The wrist of our robot needs protection when the claw hits a wall. Its gearmotor turns a bronze drum, 32 mm in diameter and 33 mm long. One half of the drum lies in a seat in the forearm's end piece; you design the other half of the clamp. Together they must slip at 75 N m, and go on doing so after many slips. Take 0.25 for friction. The end piece offers M6 threads 22 mm either side of the drum's axis, square to the plane through that axis. Each screw carries a stack of 14 mm spring washers, 5.4 mm high when set. As the wrist swings, a crossbar passes 36 mm from the drum's axis. 25 a year.

The squeeze comes first: 75 N m / (2 × 16 mm × 4/π × 0.25) = 7.4 kN, or 3.7 kN a screw. The cap starts 1 mm short of the drum's middle plane, so it never touches the end piece and the whole force lands on the drum.

It is milled from 7075-T6, and its bore is hard anodised, because the drum slides on it. Over the drum the metal is 8 mm thick and 32 mm long. Bending there is at most 3.7 kN × 15 mm = 56 N m on 341 mm³, or 164 MPa, about a third of this alloy's yield.

The crossbar sets the outside. Screw heads on top of the 24 mm high cap would reach about 44 mm from the axis and hit it. I sink them in open pockets, 15 mm wide, with their floor 10 mm from the middle plane. The heads then stay within 35 mm. Bevelled shoulders keep the cap's own corners inside that as well.

The washers set the width. They reach 22 + 7 = 29 mm to the side of the axis, and the lowest one stands on its rim. A cap 56 mm wide would end at 28 mm and leave that rim hanging 1 mm over the edge, so I make it 60 mm wide (`CAP_W`), which leaves 1 mm to spare. Its corners still stay within 34 mm of the axis.

The part in FreeCAD (millimetres):

```python
"""Clutch cap."""

import FreeCAD as App
import Part
from FreeCAD import Vector

NX = Vector(-1, 0, 0)
SIDES = (-1, 1)
CLEAR = {3: 3.4, 4: 4.5, 5: 5.5, 6: 6.6, 8: 9, 10: 11, 12: 13}


def both(size):
    return -size, size


DRUM_D, DRUM_L, CAP_W, CAP_H, CAP_GAP, CAP_SEAT, CAP_POCKET, CAP_SCREWS = 32, 33, 60, 24, 1, 10, 15, both(22)  # the width carries the whole rim of the 14 mm washers


def plate(thickness, *corners):
    """A plate centred on z = 0, through corners (x, y)."""
    points = [Vector(x, y, -thickness / 2) for x, y in corners]
    face = Part.Face(Part.makePolygon(points + points[:1]))
    return face.extrude(Vector(0, 0, thickness))


def uprights(shape, x):
    """The edges along z that stand at x."""
    return [e for e in shape.Edges if e.BoundBox.ZLength > 1 and abs(e.CenterOfMass.x - x) < 1e-3]


def pocket(y, side):
    """A screw pocket, round at the screw and open at the ear's end."""
    r, end = CAP_POCKET / 2, y + side * CAP_W / 2
    arc = Part.Arc(Vector(-CAP_H, y, -r), Vector(-CAP_H, y - side * r, 0), Vector(-CAP_H, y, r))
    sides = Part.makePolygon([
        Vector(-CAP_H, y, r),
        Vector(-CAP_H, end, r),
        Vector(-CAP_H, end, -r),
        Vector(-CAP_H, y, -r),
    ])
    face = Part.Face(Part.Wire([arc.toShape()] + sides.Edges))
    return face.extrude(Vector(CAP_H - CAP_SEAT, 0, 0))


ear = CAP_W / 2
piece = plate(DRUM_L - 1, (-CAP_GAP, -ear), (-CAP_GAP, ear), (-14, ear), (-CAP_H, 12), (-CAP_H, -12), (-14, -ear))
piece = piece.makeFillet(4, uprights(piece, -14))
piece = piece.makeFillet(10, uprights(piece, -CAP_H))

piece = piece.cut(Part.makeCylinder(DRUM_D / 2, DRUM_L, Vector(0, 0, -DRUM_L / 2)))
for s, y in zip(SIDES, CAP_SCREWS):
    piece = piece.cut(pocket(y, s))
    piece = piece.cut(Part.makeCylinder(CLEAR[6] / 2, CAP_SEAT, Vector(0, y, 0), NX))

result = piece
Part.show(result)
```
